- One of six plates that turn with the hub of a camera tilt head and rub on fixed plates to brake it. 9,000 a year.
- Datum: the shaft axis, with the hub's top upward. The shaft is 9.95 mm.
- Two hardened 3 mm m6 pins in the hub, 14.5 mm either side of the axis and 23.5 mm above it, carry the plate. Their pitch can be 0.2 mm out. The plate must still slide along them freely.
- The neighbours are discs of soft 304 stainless, 21 mm in radius. Squeeze acts only between 17 and 20.4 mm radius.
- The outline stays inside the hub's: 21 mm to each side and below, 29 mm above.
- The worst plate passes 3.9 N m to its pins.
- The tilt angle is read at the rim of a dial of 21 mm radius beside the plates.
- Greased, used outdoors, not sealed.

It rubs on soft stainless, so I make it hard: 0.7 mm stainless 420 strip, bought at 45 HRC. At 9,000 a year a compound die pays. The pin hole and slot are sized after blanking, because their fit sets the head's play.

The outline is a 42 mm disc with one wide tab round both pins. One pin gets a 3.05 mm hole, the other a slot of the same width and 0.4 mm longer, which takes 0.2 mm of pitch error either way. The torque reaches the pins as 3.9 / 0.029 = 134 N each, or 64 MPa on 3 × 0.7 mm.

The bore has to run loose on the shaft, so that the pins alone place the plate. Pins 0.2 mm out of pitch can shift the plate by up to 0.2 mm. Their play in hole and slot adds 0.05 mm at the shaft, and the hub's own play on the shaft 0.03 mm, so 0.28 mm in all. A 10.1 mm bore leaves only 0.075 mm all round and would bind on the shaft. So the bore is 10.6 mm, which leaves 0.325 mm. Six 9 mm holes at 12 mm radius store grease. They end at 16.5 mm, just inward of the squeezed band. A 2 mm dot 23 mm above the axis shows just past the dial's rim.

The part in OpenSCAD (millimetres):

```openscad
// Moving plate.

$fn = 96;

DISC_R = 21;
PLATE_T = 0.7;
BORE_PLAY = 0.6;  // keeps the bore off the shaft when the pins are out of pitch
PIN_PLAY = 0.05;
MOVING_TAB_R = 4.5;
PIN_SLOT = 0.4;  // one pin hole of each plate is so much longer toward the other, to take up the pins' pitch error and lean
GREASE_D = 9;  // holes that store grease and save weight, inside the band that is squeezed
GREASE_R = 12;
GREASE_HOLES = 6;
INDEX_D = 2;  // a dot in the moving plates, beside the dial, by which the tilt is read
INDEX_R = 23;
HUB_PIN_D = 3;
HUB_PIN_Y = 14.5;
HUB_PIN_Z = 23.5;
BORE_D = 10;
pin_y = HUB_PIN_Y;
pin_z = HUB_PIN_Z;
pin_d = HUB_PIN_D;
tab_r = MOVING_TAB_R;
index = true;

module outline() {
    hull() {
        circle(r = DISC_R);
        for (side = [-1, 1])
            translate([side * pin_y, pin_z]) circle(r = tab_r);
    }
}

module pin_slot() {
    hull()
        for (side = [-1, 1])
            translate([side * PIN_SLOT / 2, 0]) circle(d = pin_d + PIN_PLAY);
}

module plate() {
    difference() {
        outline();
        circle(d = BORE_D + BORE_PLAY);
        translate([-pin_y, pin_z]) circle(d = pin_d + PIN_PLAY);
        translate([pin_y, pin_z]) pin_slot();
        for (i = [0 : GREASE_HOLES - 1])
            rotate(i * 360 / GREASE_HOLES)
                translate([GREASE_R, 0]) circle(d = GREASE_D);
        if (index)
            translate([0, INDEX_R]) circle(d = INDEX_D);
    }
}

linear_extrude(PLATE_T) plate();
```
